We need a short vertical shaft that takes torque from a large belt pulley at its top to a small pinion at its bottom. Measure from the lower bearing's lower face, up positive.

- Bearings: 12 mm bore, at 0 to 10 and 24 to 34, with a spacer between.
- Upper pulley: 12 mm bore, hub from 34 to 50, 4 × 4 × 10 key centred at 40.5. One M10 locknut, 11.4 mm high, on top clamps pulley, bearings and spacer.
- Pinion: 18 teeth, 16.4 mm outside, 8 mm bore, from −23 to −2, 2 × 2 × 14 key centred at −13. It has no flanges, and the belt must not climb off. A loose 22 mm disc with an M3 screw closes its lower end.

At peak, the pinion's belt pulls 384 N at −12.5 and the torque is 3.3 N m, reversing, at up to 1,330 rpm. The lower bearing's housing has a 32 mm bore. 500 a year.

The thin end decides the material. The pinion is only 16.4 mm across, so its bore can't grow beyond 8 mm without thinning the metal over the keyway. Where that end meets the shoulder, 384 N acts 10.5 mm away: 4.0 N m, or 80 MPa of bending, plus 33 MPa of shear from the torque. The load reverses, so I turn the shaft from 42CrMo4 and grind the bearing seat.

A 22 mm collar, 1 mm thick, sits directly above the pinion as its upper belt flange. A 17 mm step above it backs the lower bearing's inner race only.

The 12 mm journal runs straight up through both bearings and the spacer into the pulley. The M10 thread starts at 49.5, just inside the hub, so the nut clamps the stack before it runs out of thread. A 7.7 mm relief below it clears the threading tool.

The lower end stops 0.5 mm short of the pinion's face, so the M3 screw makes the loose disc clamp the pinion and not the shaft.

The part in CadQuery (millimetres):

```python
"""Intermediate shaft. The lower bearing's lower face, from which the brief measures, is at z = 5."""

import math
import cadquery as cq

PITCH = {3: 0.5, 4: 0.7, 5: 0.8, 6: 1, 8: 1.25, 10: 1.5, 32: 1.5}  # M32 is a fine thread
CORE = {3: 2.5, 4: 3.3, 5: 4.2, 6: 5, 8: 6.8, 10: 8.5, 32: 30.5}
THREAD = {3: 7, 4: 8}  # usual depth of a blind thread

NUT_BELT_WIDTH = 20
NUT_BELT_Z = -17.5
IDLER_BEARING = (12, 32, 10)
IDLER_BEARING_Z = (5, 29)
IDLER_SHOULDER_D = 17
WHEEL_TOP = 55
RELIEF_D = 7.7
RELIEF_W = 3
IDLER_STUD = 10
PINION_BORE = 8
PINION_FLANGE_D = 22
PINION_KEY, WHEEL_KEY = (2, 14, -8, 2.8), (4, 10, 45.5, 3.5)  # width, length, z, floor


def tan(degrees):
    return math.tan(math.radians(degrees))


def drill_depth(size, depth):
    return depth + 2 * PITCH[size]


def tapped_hole(size, depth, z):
    """A metric thread up from the surface at z; it is drilled two pitches deeper."""
    bottom, core = drill_depth(size, depth), CORE[size]
    return (
        cq.Workplane("XZ", origin=(0, 0, z))
        .polyline([(0, 0), (size / 2, 0), (size / 2, depth), (core / 2, depth),
                   (core / 2, bottom), (0, bottom + core / 2 * tan(20))])
        .close()
        .revolve(360, (0, 0, 0), (0, 1, 0))
    )


def keyway(key):
    """A key's shape, cut outwards from the floor of its keyway."""
    w, length, z, floor = key
    return cq.Workplane("YZ", origin=(floor, 0, z)).slot2D(length, w, 90).extrude(w)


PINION = (NUT_BELT_Z - 0.5, NUT_BELT_Z + NUT_BELT_WIDTH + 0.5)
IDLER_THREAD = (WHEEL_TOP - 0.5, WHEEL_TOP + 13)


def turned_shaft():
    """It ends short of the pinion's face, so that the lower flange clamps the pinion against the upper one."""
    (low, high), journal, (start, end), seat = PINION, IDLER_BEARING[0], IDLER_THREAD, PINION_BORE - 0.02
    return (
        cq.Workplane("XY", origin=(0, 0, low + 0.5))
        .circle(seat / 2).extrude(high - low - 0.5)
        .faces("<Z").edges().chamfer(0.3)
        .faces(">Z").workplane().circle(PINION_FLANGE_D / 2).extrude(1)
        .faces(">Z").workplane().circle(IDLER_SHOULDER_D / 2).extrude(IDLER_BEARING_Z[0] - high - 1)
        .faces(">Z").workplane().circle(journal / 2).extrude(start - RELIEF_W - IDLER_BEARING_Z[0])
        .faces(">Z").edges().chamfer(0.3)
        .faces(">Z").workplane().circle(RELIEF_D / 2).extrude(RELIEF_W)
        .faces(">Z").workplane().circle(IDLER_STUD / 2).extrude(end - start)
        .faces(">Z").edges().chamfer(1)
    )


shaft = turned_shaft()
for key in (PINION_KEY, WHEEL_KEY):
    shaft = shaft.cut(keyway(key))
shaft = shaft.cut(tapped_hole(3, THREAD[3], PINION[0] + 0.5))

result = shaft
```
